The clear body of an electric lantern stands in a shallow plate and is held down by a sprung bell on top. With the plate's floor as zero, the plate's pan is 35 mm in radius at the floor, and the bell's mouth is 38.7 mm in inside radius with its lower edge 95.3 mm up; the bell presses with about 11 N at most and must find its own centre. For cleaning, the bell rises 24 mm and the globe tilts out under it, between frame tubes whose inner faces lean in from 54 mm off the axis at 51 mm up to 48.6 mm at 99 mm up. The plate tilts with it, about a line 19.5 mm behind the axis and 2.2 mm below the floor. The bulb hangs on the axis and rises with the bell; it is 45 mm across, and its lower end is 92.4 mm up when the bell is down. Two guards of 2 mm wire stand on the plate around the globe; their inner side is 45.7 mm off the axis 19 mm up, 48.1 mm 36 mm up and 48.7 mm 60 mm up, and the tilted globe is drawn out of them along its axis. A 5 W LED lights it, it hangs outdoors and must not shatter when knocked, and we need 100,000 a year.

Knocks rule out glass, and a 5 W LED gives little heat, so the globe is clear polycarbonate. It must be a UV-stabilised grade, as plain polycarbonate yellows and turns brittle outdoors. A barrel with two narrower mouths cannot come off a solid core, so it is blow moulded in a two-part mould, and the closed ends are cut off.

The wall is 1.2 mm. Blowing does not hold close sizes, so neither mouth relies on a tight fit. The lower mouth is 67.6 mm across and has about 1 mm of room in the pan. The upper mouth is 75 mm across and reaches 4 mm into the bell, also with about 1 mm to spare.

Below that mouth the shoulder slopes at 45 degrees. The bell's edge rests on the slope and centres itself, whatever the exact size. With the bell up, its edge is 20 mm above the rim, but the bulb hangs 3 mm lower and leaves 17 mm for tilting. The rim's front starts 57 mm before the tilting line and 101.5 mm above it, so it rises √(57² + 101.5²) - 101.5 = 15 mm at most and clears the bulb.

The barrel swells to about 95 mm, inside the tubes, and its corners are rounded so that the wall thins less there. The guards set this size: they clear a seated barrel of 97 mm by only 0.2 mm, 38 mm up, and its widest part, 48.7 mm in radius, has no room as it is drawn out past them, so it rubs. At 95 mm the widest part is 47.5 mm in radius, which leaves 48.7 - 47.5 = 1.2 mm a side for drawing it out. Seated, the barrel clears the guards by about 0.9 mm at its lower corner, and the slope below clears them by about 0.6 mm, the least of all, just above their feet, 7 mm up. Drawing the globe out widens both gaps.

The part in FreeCAD (millimetres):

```python
"""Globe. Here z = 0 is the lantern's foot; the plate's floor is at z = 85.7 (FLOOR_Z)."""

from math import copysign, cos, tan

import FreeCAD as App
import Part
from FreeCAD import Vector

BELL_Z = 181
UNDER_Z = 85
PLATE_T = 0.7
FLOOR_Z = UNDER_Z + PLATE_T
GLOBE_WALL = 1.2
# The corner at radius 48 keeps the barrel to 95 across, so that it can be drawn out past the guards
GLOBE = [(33.8, FLOOR_Z + 0.1), (33.8, 90.5, 3), (44.5, 100, 22), (48, 136, 120), (44.3, BELL_Z - 4.7, 4), (37.5, BELL_Z + 2.1, 2), (37.5, BELL_Z + 4)]


def point(corner):
    """The place of a corner (radius, height) in the XZ plane."""
    return Vector(corner[0], 0, corner[1])


def rounded(corners):
    """Lines and arcs from the first corner to the last; the inner corners end in their radius."""
    points = [point(c) for c in corners]
    edges = []
    here = points[0]
    for before, corner, after, given in zip(points, points[1:], points[2:], corners[1:]):
        way_in, way_out = (corner - before).normalize(), (after - corner).normalize()
        half = way_in.getAngle(way_out) / 2
        reach = given[2] * tan(half)
        start, end = corner - way_in * reach, corner + way_out * reach
        middle = corner + (way_out - way_in).normalize() * (given[2] * (1 / cos(half) - 1))
        edges.append(Part.LineSegment(here, start).toShape())
        edges.append(Part.Arc(start, middle, end).toShape())
        here = end
    edges.append(Part.LineSegment(here, points[-1]).toShape())
    return edges


def inner(corners, t):
    """The corners of a wall's other face, t to the right."""
    ways = [(point(b) - point(a)).normalize() for a, b in zip(corners, corners[1:])]
    moved = []
    for corner, u, v in zip(corners, ways[:1] + ways, ways + ways[-1:]):
        shift = (u + v) * (t / (1 + u.dot(v)))
        moved.append((corner[0] + shift.z, corner[1] - shift.x, *(r + t * copysign(1, v.cross(u).y) for r in corner[2:])))
    return moved


def wall(corners, t):
    """The section of a wall that lies to the right of those corners."""
    other = inner(corners, t)[::-1]
    edges = rounded(corners)
    edges.append(Part.LineSegment(point(corners[-1]), point(other[0])).toShape())
    edges += rounded(other)
    edges.append(Part.LineSegment(point(other[-1]), point(corners[0])).toShape())
    return Part.Face(Part.Wire(edges))


section = wall(GLOBE[::-1], GLOBE_WALL)

result = section.revolve(Vector(0, 0, 0), Vector(0, 0, 1), 360)
Part.show(result)
```
